Two electronics modules sit in the nose of a spraying drone, one for flight control and one for radio. One lid must suit both, so 60,000 are needed a year.

- Each circuit board is 28 x 72 x 1.6 mm and lies on a flat support whose rim is about 35 x 79 mm outside. Its plugs and cables hang through an opening of about 24 x 52 mm in the support.
- Two M3 threads in the support, 64 mm apart on the long centre line, hold lid and board together.
- The radio's hottest part is 22 x 32 mm, stands 3.3 mm above the board and gives off up to 5 W. Its middle is 11 mm from the board's centre along the length. A soft thermal pad 1 mm thick lies on it.
- The nose shell passes 18 mm above the support, with a window over the lid that lets rotor air in.
- Dust and spray drift come in with that air.

The lid has to carry 5 W out of a closed box, so it is its own heat sink. That calls for metal. At this volume die-cast A380 gives fins, box and bosses in one piece, painted against the spray.

The box is 34 x 78 mm and 7 mm high, with 1.8 mm walls that clear the board by about 1 mm. The roof's inner face is 5.7 mm above the support. Board, radio part and pad add up to 5.9 mm, so closing the lid squeezes the pad by 0.2 mm.

Ten chevron fins, 6.5 mm high and 2 mm thick, stand 5.5 mm apart and end 14 mm above the support, under the shell. With the roof they offer about 62 cm². At 30 W/m²K in the rotors' air, 5 W warms them by some 27 K, which is still to be measured.

Two inner bosses come down to the board, to clamp it as the M3 screws are tightened. They end 1.6 mm above the support, and a board's thickness varies by some 0.16 mm, so with a thin board a rim that reached the support would land first and leave the board loose. The rim therefore ends 0.5 mm above the support. A thin board takes 0.16 mm of that, and 0.34 mm is left for the unevenness of the two castings, so the bosses land first; the pad's squeeze stays the same. Spray would creep in under a dry rim and through the screw holes, so rim and screw heads are bedded in neutral-curing silicone, which fills the gap, doesn't corrode the boards and can be cut with a knife for repairs. As the support is open below the boards, their designer is asked to lacquer them, all but the plugs and the top of the radio part, where the pad lies. The fins stop short of the screw heads.

The model, in CadQuery:

```python
"""Module case. A finned lid over the avionics or the radio board."""

import math
import cadquery as cq

SIDES = (1, -1)
BOARD_T = 1.6
MODULE_HALF = (17, 39)
MODULE_SCREW = 32
MODULE_ROOF = 5.7
MODULE_RIM = 0.5  # clear of the support, so that the bosses clamp even a thin board; sealant fills the gap


def tan(angle):
    return math.tan(math.radians(angle))


def outline(by=0):
    """The case's rounded outline, moved inward."""
    half_x, half_y = MODULE_HALF
    return cq.Sketch().rect(2 * (half_x - by), 2 * (half_y - by)).vertices().fillet(4 - by)


def chevron(by=0):
    """A fin's outline, moved inward."""
    x = 13 - by
    rise = x * 4 / 13
    half = 1 - by * math.hypot(13, 4) / 13
    return [(-x, rise - half), (0, -half), (x, rise - half), (x, rise + half), (0, half), (-x, rise + half)]


screws = [(0, s * MODULE_SCREW) for s in SIDES]

case = cq.Workplane("XY", origin=(0, 0, MODULE_RIM)).placeSketch(outline()).extrude(7.5 - MODULE_RIM, taper=3)

fin = (
    cq.Workplane("XY", origin=(0, 0, 7.5))
    .polyline(chevron()).close()
    .workplane(offset=6.5)
    .polyline(chevron(6.5 * tan(2))).close()
    .loft(ruled=True)
)
for k in range(10):
    case = case.union(fin.translate((0, 5.5 * k - 26, 0)))

pocket = cq.Workplane("XY").placeSketch(outline(1.8)).extrude(MODULE_ROOF, taper=3)
bosses = cq.Workplane("XY", origin=(0, 0, BOARD_T)).pushPoints(screws).circle(6.6 / 2).extrude(6 - BOARD_T, taper=-3)
bores = cq.Workplane("XY").pushPoints(screws).circle(3.2 / 2).extrude(8, taper=-2)

result = case.cut(pocket).union(bosses).cut(bores)
```
